In a stone-setting machine, a plate with the workpieces tilts 30° each way about a level axis. The cradle carries that plate between two trunnions. Origin: on the axis, at mid-length; x runs along it.

- The plate, 510 × 155 × 8 mm, lies 10 mm above the axis. M5 screws hold it at x = ±238, y = ±58, and 6 mm dowels place it at x = ±238, y = -38.
- Trunnions enter the ends at x = ±250, with plugs 14 mm in diameter and 28 mm long. Each is held by a 4 mm cross pin, 14 mm from the end. They turn in ball bearings whose middles are at x = -277 and x = 367.
- At 33° a buffer meets the underside, 10 mm below the axis, at x = -250 to -240 and about 37 mm to either side.
- Load: 5 kg of parts, and 5.4 N m from one trunnion.
- Everything must turn within 84 mm of the axis.
- 150 a year.

The plate must stay flat and follow the trunnion without twisting much, yet a full slab would only add weight to swing. I cut a spine with three cross arms from 20 mm 6061-T6 plate, in one outline.

The spine is 50 mm wide. The bearings that carry it are 644 mm apart. With 5 kg at mid-span it sags 49 × 644³ / (48 × 69,000 × 33,300) = 0.12 mm, without counting the plate's own stiffness. The slimmer steel trunnions add less than 0.01 mm.

The arms are 24 mm wide and reach 70 mm to each side. The end arms hold the M5 threads and dowel holes at x = ±238. One also gives the buffers a flat face at 37 mm, where 5.4 N m becomes about 145 N. The middle arm supports the plate between them.

The trunnion bores are 30 mm deep, 2 mm more than the plugs, so that these seat on their shoulders. They are reamed in a jig, because the two bores must share one axis.

The model, in OpenSCAD:

```openscad
// Cradle. A spine with three cross arms under the fixture plate.

$fn = 96;

CRADLE_L = 500;
CRADLE_T = 20;
CRADLE_SPINE = 50;
CRADLE_ARM = 24;
CRADLE_REACH = 70;
OUTER_R = 3;
INNER_R = 8;
FIXTURE_SCREWS = [for (x = [-238, 238], y = [-58, 58]) [x, y]];
FIXTURE_DOWELS = [[-238, -38], [238, -38]];
TRUNNION_SEAT = 28;
TRUNNION_PIN = 14;
TRUNNION_PLUG = 14;
LEAD_IN = 0.5;
eps = 0.01;

end = CRADLE_L / 2;
spine = CRADLE_SPINE / 2;
reach = CRADLE_REACH;
arm = CRADLE_ARM;
side = [
    [end, reach], [end - arm, reach], [end - arm, spine], [arm / 2, spine], [arm / 2, reach],
    [-arm / 2, reach], [-arm / 2, spine], [arm - end, spine], [arm - end, reach], [-end, reach]
];

// A hole down from z = 0.
module drill(d, depth) {
    translate([0, 0, -depth])
        cylinder(d = d, h = depth + eps);
}

module countersink(d, across) {
    depth = (across - d) / 2;
    translate([0, 0, -depth])
        cylinder(r1 = d / 2, r2 = across / 2 + eps, h = depth + eps);
}

// A bore that fits, with its lead-in.
module seat(d, depth) {
    drill(d, depth);
    countersink(d, d + 2 * LEAD_IN);
}

module outline() {
    offset(r = OUTER_R) offset(delta = -OUTER_R)
        offset(r = -INNER_R) offset(delta = INNER_R)
            polygon(concat(side, [for (c = side) -c]));
}

difference() {
    linear_extrude(height = CRADLE_T, center = true)
        outline();

    for (hand = [-1, 1]) {
        translate([hand * end, 0, 0])
            rotate([0, hand * 90, 0])
                seat(TRUNNION_PLUG, TRUNNION_SEAT + 2);
        translate([hand * (end - TRUNNION_PIN), 0, CRADLE_T / 2])
            drill(4, CRADLE_T + eps);
    }

    translate([0, 0, CRADLE_T / 2]) {
        for (point = FIXTURE_SCREWS)
            translate(point) drill(5, CRADLE_T + eps);
        for (point = FIXTURE_DOWELS)
            translate(point) seat(6, 10);
    }
}
```
